A small helical pinion is drawn up a tapered shaft end by one countersunk M5 screw. This part passes the screw's pull to the pinion. The datum is the pinion's outer end face.
- Pinion: tapered bore, 10.25 mm across at the datum before its 0.5 mm chamfer. Tooth roots lie on a 19.5 mm circle, and nothing may reach into the teeth.
- Shaft: its end lies 2 mm inside the datum once the pinion is home. It must never take the screw's load.
- Screw: head 11.2 mm across, 90 degrees, not to stand out.
- The pinion moves about 0.15 mm up its 1:10 taper as the screw tightens, and carries up to 276 N of thrust either way.
- It runs in gearbox oil at up to 5,000 rpm, so it should sit true.
- 3,000 a year.

A flat 2 mm washer would be too thin for the screw's head, since a 90 degree countersink from 11.2 to 5.5 mm is 2.85 mm deep. A spigot on the back solves that. It adds 1.5 mm of length inside the pinion's bore, so only 2 mm stands outside.

The spigot is 10.15 mm across. The bore is narrowest just past its chamfer, at 10.3 mm, which leaves 0.15 mm of play, and so the spigot centres the washer within 0.075 mm. It ends 0.5 mm short of the shaft, which leaves all of the screw's pull on the pinion. Where the countersink enters the spigot, about 1.5 mm of wall remains.

The flange is 17 mm across. It covers a good ring of the pinion's face and stays inside the tooth roots.

All of it is round, so it is turned from C45 bar, parted off, then faced and countersunk.

The part in build123d (millimetres):

```python
"""Pinion washer.

z = 0 is the washer's outer face and z points towards the shaft, so the datum, the pinion's outer end face, is at z = 2.
"""

from build123d import *

M5_CLEAR = 5.5
PINION_Z = -41
PINION_L = 17.5
PINION_BORE = 12
PINION_TAPER = 1 / 10
END_WASHER_D, END_WASHER_T, END_WASHER_SPIGOT, END_WASHER_PLAY = 17, 2, 1.5, 0.1  # play against the bore's 10.25 at the datum; past the chamfer it is 0.15
COUNTERSINK = {4: 9, 5: 11.2}
PINION_SCREW = 5


def half_section(*corners):
    """Sketch through (radius, z) corners, to revolve about z."""
    with BuildSketch(Plane.XZ) as section:
        with BuildLine():
            Polyline(*corners, close=True)
        make_face()
    return section.sketch


def taper(z, press=0):
    """(radius, z) on the pinion's seat; here z is counted along the motor, with the datum at PINION_Z."""
    return (PINION_BORE + press - PINION_TAPER * (PINION_Z + PINION_L - z)) / 2, z


END_SPIGOT_R, END_WASHER_L = taper(PINION_Z)[0] - END_WASHER_PLAY / 2, END_WASHER_T + END_WASHER_SPIGOT
END_WASHER_OUTLINE = [(END_WASHER_D / 2 - 0.3, 0), (END_WASHER_D / 2, 0.3), (END_WASHER_D / 2, END_WASHER_T), (END_SPIGOT_R, END_WASHER_T),
                      (END_SPIGOT_R, END_WASHER_L - 0.3), (END_SPIGOT_R - 0.3, END_WASHER_L)]

with BuildPart() as washer:
    revolve(half_section((0, 0), *END_WASHER_OUTLINE, (0, END_WASHER_L)), Axis.Z)
    with Locations(Plane.XY.reverse()):
        CounterSinkHole(M5_CLEAR / 2, COUNTERSINK[PINION_SCREW] / 2, counter_sink_angle=90)

result = washer.part
```
